Three small idler cranks keep a pump's scroll from spinning as it orbits at 2 mm radius. This part holds their fixed bearings inside a bellows. Heights in mm from the frame's bulkhead; angles about the shaft.
- Foot: stands at 3.5 on six lugs of the rear bellows flange and clamps them. M3x20 screws come through 3.4 holes in the 7 thick bulkhead, radius 36, at 30° and every 60°; a 4 mm dowel enters a 4.1 hole there at radius 35.2, 102°.
- Bearings 11x5: radius 31.5, at 90°, 210°, 330°, front faces at 72.5.
- Inside: counterweight of 30 radius up to 63.5; above it the scroll's 42 hub, orbiting.
- Outside: bellows of 84 bore, its front end orbiting.
- The front flange's 82 bore and its lugs, 8 wide and reaching in to radius 32 at 0° and every 60°, must pass along it at assembly; their M3 screws are driven from behind.
- 19 N on a bearing.
- 5,000 a year.

The space is a ring between a turning weight and a moving bellows, so the part is turned from 6061-T6 tube. The 63 mm bore clears the weight by 1.5 mm. The 77.8 mm outside leaves 3.1 mm to the bellows, of which the orbit takes 2. The front flange's 82 mm bore passes over it with 2.1 mm all round, so with 0.1 mm left when 2 mm off centre.

Six flutes of 14 mm diameter run the whole length. They let the front flange's 8 mm lugs slide past, even 2 mm off centre, and then give a key access to its screws. This leaves six legs, about 22 mm wide and 7.4 mm thick, one over each rear lug.

At the front the legs join in a 7.5 mm plate with a 48 mm eye, 1 mm clear of the orbiting hub. Its three bearing seats are bored in one set-up, to match the scroll's. Behind each, a 9 mm recess frees the inner ring.

At the dowel the carrier can shift 0.05 mm; screws alone would allow 0.2 mm.

The model, in CadQuery:

```python
"""Idler carrier. Z points up as the brief's heights do, but the bulkhead's face is at FLOOR_Z, -90."""

import math
import cadquery as cq

PITCH = {3: 0.5, 4: 0.7, 5: 0.8, 6: 1, 8: 1.25}


def polar(radius, angle):
    return radius * math.cos(math.radians(angle)), radius * math.sin(math.radians(angle))


def circle_of(radius, count, start):
    return [polar(radius, start + 360 * k / count) for k in range(count)]


IDLER_BEARING = (5, 11, 5)
IDLERS, IDLER_SEAT, IDLER_RELIEF = circle_of(31.5, 3, 90), (IDLER_BEARING[1] - 0.01, IDLER_BEARING[2]), (9, 5.5)
FLANGE_T = 3.5
FLOOR_Z = -90
CARRIER_D, CARRIER_BORE, CARRIER_EYE, CARRIER_FRONT, CARRIER_WALL_Z, CARRIER_Z = 77.8, 63, 48, -17.5, -25, FLOOR_Z + FLANGE_T
SCREW_R, FLUTE_D, CARRIER_PIN, CARRIER_PIN_DEEP = 36, 14, polar(35.2, 102), 5
FLANGE_SCREWS, CARRIER_SCREWS = circle_of(SCREW_R, 6, 0), circle_of(SCREW_R, 6, 30)
DOWEL_D = 4
DOWEL_TIGHT = DOWEL_D - 0.02
CARRIER_TAP = (3, 11)


def rounds(places, d, start, end):
    """Cylinders between two levels."""
    return cq.Workplane("XY", origin=(0, 0, start)).pushPoints(places).circle(d / 2).extrude(end - start)


def tapped(body, places, tap, mouth, way):
    """Blind tapped holes from the level mouth, drilled two pitches deeper than their thread."""
    d, depth = tap
    return (
        body
        .cut(rounds(places, d, mouth - way, mouth + way * depth))
        .cut(rounds(places, d - PITCH[d], mouth, mouth + way * (depth + 2 * PITCH[d])))
    )


def turned(outline):
    return (
        cq.Workplane("XZ")
        .polyline([(d / 2, z) for d, z in outline])
        .close()
        .revolve(360, (0, 0, 0), (0, 1, 0))
    )


# six legs clamp the rear bellows flange; the front flange's screws are reached between them
carrier = turned([(CARRIER_BORE, CARRIER_Z), (CARRIER_D, CARRIER_Z), (CARRIER_D, CARRIER_FRONT),
                  (CARRIER_EYE, CARRIER_FRONT), (CARRIER_EYE, CARRIER_WALL_Z), (CARRIER_BORE, CARRIER_WALL_Z)])
carrier = carrier.cut(rounds(FLANGE_SCREWS, FLUTE_D, CARRIER_Z, CARRIER_FRONT))
for d, depth in (IDLER_SEAT, IDLER_RELIEF):
    carrier = carrier.cut(rounds(IDLERS, d, CARRIER_FRONT, CARRIER_FRONT - depth))
carrier = tapped(carrier, CARRIER_SCREWS, CARRIER_TAP, CARRIER_Z, 1)
carrier = carrier.cut(rounds([CARRIER_PIN], DOWEL_TIGHT, CARRIER_Z, CARRIER_Z + CARRIER_PIN_DEEP))

result = carrier
```
